- Cables run down through a wafer robot's third arm joint in a plastic tube, then into a loose coil that takes up 370° of turning. This part sits on the tube's tip and holds the cables there, so that they lie still in the tube and only the coil moves.
- Datum: the tube's tip, on its axis.
- The tube is 18.9 mm outside and 16 mm inside. Two opposite cross holes of 3.1 mm, 3.5 mm back from the tip, are there to key this part with M3 x 6 screws. No screw may reach into the bore.
- The cable bundle is 8.8 mm thick. Its middle should bend on a radius of 20 mm, and it must be tied down after the bend.
- Room, cable included: a radius of 62 mm, from 9 mm behind the tip to 41 mm beyond it. Four screw lugs on the wall around it reach in to 52.4 mm from the axis, over the whole height, and the part turns past them.
- Load: the coil's light pull, both ways.
- Sharp edges would cut the cables.
- 200 a year.

Two jobs meet here: a hub that grips the tube and a former that the cables bend round. I mill both in one piece from 6061 plate, from two sides, because the former stands out beside the hub. Tumbling then takes off every edge that could cut a cable.

- The hub is 7 mm long with a 19 mm bore. It is 29 mm across, with 10 mm flats for the screw heads. From there a 6 mm screw ends 8.5 mm from the axis, inside the tube's wall and 0.5 mm short of its bore. A standard screw of this length may be 0.24 mm too long, and even that one stays 0.26 mm short. On a hub 28.4 mm across it would stand 0.04 mm in the bore.
- The former is an oval, 31.2 mm wide and 7 mm high. Its radius of 15.6 mm plus half the cable, 4.4 mm, gives the 20 mm bend.
- The former lies to one side of the tube, so the cables leave the mouth straight into the bend. With the cable round it, it reaches 46.5 mm from the axis, and passes the lugs at 52.4 mm with 5.9 mm to spare.
- A 3.5 mm hole near its outer edge takes the cable tie.

The model, in build123d:

```python
"""Swing winder. The tube's tip lies on z = 0, and z points out of the tube, which is down in the robot."""

from build123d import *

WINDER_HUB, WINDER_Z, WINDER_FLAT, TRUNK_D = 7, (3, 10), 10, 8.8  # a winder on each tube's tip leads the cables out to their coil
FORMER_AT, FORMER_R = (21, -7), 20  # they bend round its former on that radius
RING_SEAT = 8
METRIC = {2: (0.4, 2.4, 4.4, 3.8, None, 1.5), 2.5: (0.45, 2.9, 5.5, 4.5, None, 2), 3: (0.5, 3.4, 6, 5.5, (5.7, 1.65), 2.5), 4: (0.7, 4.5, 8, 7, (7.6, 2.2), 3),
          5: (0.8, 5.5, 10, 8.5, (9.5, 2.75), 4), 6: (1, 6.6, 11, 10, (10.5, 3.3), 5), 8: (1.25, 9, 15, 13, (14, 4.4), 6)}
Y = Vector(0, 1, 0)
Z = Vector(0, 0, 1)
CUT = Mode.SUBTRACT
SIDES = (-1, 1)


class Screws:
    """Like screws that enter at points along way; heads lie sink deep, and the thread begins grip behind the entry."""
    def __init__(self, kind, d, length, way, points, grip=0, sink=0):
        self.kind, self.d, self.length, self.way, self.points, self.grip, self.sink = kind, d, length, way, points, grip, sink

    @property
    def name(self):
        return "Jack post" if self.kind == "Jack" else f"{self.kind} screw M{self.d}x{self.length}"

    def entries(self, at=Pos()):
        return [at * Plane(point, z_dir=-self.way).location for point in self.points]


class Reducer:
    """A hollow strain wave unit of the hat type: the flanged housing holds the flexspline, and the output is the circular spline.
    Seat of the flange on z = 0; the output points up, and enters its link at out_z."""
    def __init__(self, *sizes):
        (self.flange, self.flange_t, self.pcd, self.screw, self.body, self.depth, self.out_z, self.out_d, self.out_pcd, self.out_count,
         self.in_z, self.in_d, self.in_pcd, self.shaft, self.bore) = sizes

    @property
    def pulley(self):
        return Pos(0, 0, self.in_z - RING_SEAT)


SIZE_25 = Reducer(115, 9, 102, 4, 90, 27.5, 21, 76, 57, 12, -33.5, 42, 35.5, 35, 29)
SIZE_20 = Reducer(95, 8, 84, 3, 74, 25.5, 19, 62, 46, 8, -31.5, 34, 27.5, 26, 21)
WINDER_SCREWS = {size: [Screws("Button", 3, 6, -side * Y, [(0, side * (size.bore / 2 + 4), -WINDER_HUB / 2)]) for side in SIDES] for size in (SIZE_25, SIZE_20)}  # their tips key the tube, and even the longest end short of its bore


def rod(d, start, way, length, mode=Mode.ADD):
    add(Solid.make_cylinder(d / 2, length, Plane(start, z_dir=way)), mode=mode)


def disc(d, z, mode=Mode.ADD, at=(0, 0)):
    rod(d, (*at, min(z)), Z, max(z) - min(z), mode)


def prism(sketch, span, mode=Mode.ADD, plane=Plane.XY):
    extrude(plane.offset(min(span)) * sketch, amount=max(span) - min(span), dir=plane.z_dir, mode=mode)


def drill(profile, places):
    """Holes of one profile (radius, depth) at places."""
    points = [(0, 0, -profile[0][1]), *((r, 0, -depth) for r, depth in profile), (0, 0, -profile[-1][1])]
    tool = Solid.revolve(Face(Wire.make_polygon(points)), 360, Axis.Z)
    add([tool.moved(place) for place in places], mode=CUT)


def tap(screws, *places, through=0):
    """Tapped holes: through a wall of that thickness, or blind, the thread past the screw's tip and the core hole past the thread."""
    r, pitch = screws.d / 2, METRIC[screws.d][0]
    end = screws.sink + screws.length + 1.5 * pitch
    bottom = [(r, screws.grip + through)] if through else [(r, end), (r - pitch / 2, end), (r - pitch / 2, end + 2 * pitch)]
    drill([(r, screws.grip), *bottom], [entry for at in places or [Pos()] for entry in screws.entries(at)])


size = SIZE_20

across = 2 * WINDER_SCREWS[size][1].points[0][1]
with BuildSketch() as hub:
    RectangleRounded(across, across, (across - WINDER_FLAT) / 2)
with BuildSketch() as former:
    with Locations((FORMER_AT[0], FORMER_AT[1] / 2)):
        SlotCenterToCenter(-FORMER_AT[1], 2 * FORMER_R - TRUNK_D, rotation=90)
with BuildPart() as part:
    prism(hub.sketch, (-WINDER_HUB, 0))
    prism(hub.sketch & former.sketch, (0, WINDER_Z[0]))
    prism(former.sketch, WINDER_Z)
    disc(size.bore - 2, (-WINDER_HUB, WINDER_Z[1]), CUT)
    disc(3.5, WINDER_Z, CUT, (FORMER_AT[0] + 11, 0))  # for the tie
    for screws in WINDER_SCREWS[size]:
        tap(screws, through=screws.length)

result = part.part
```
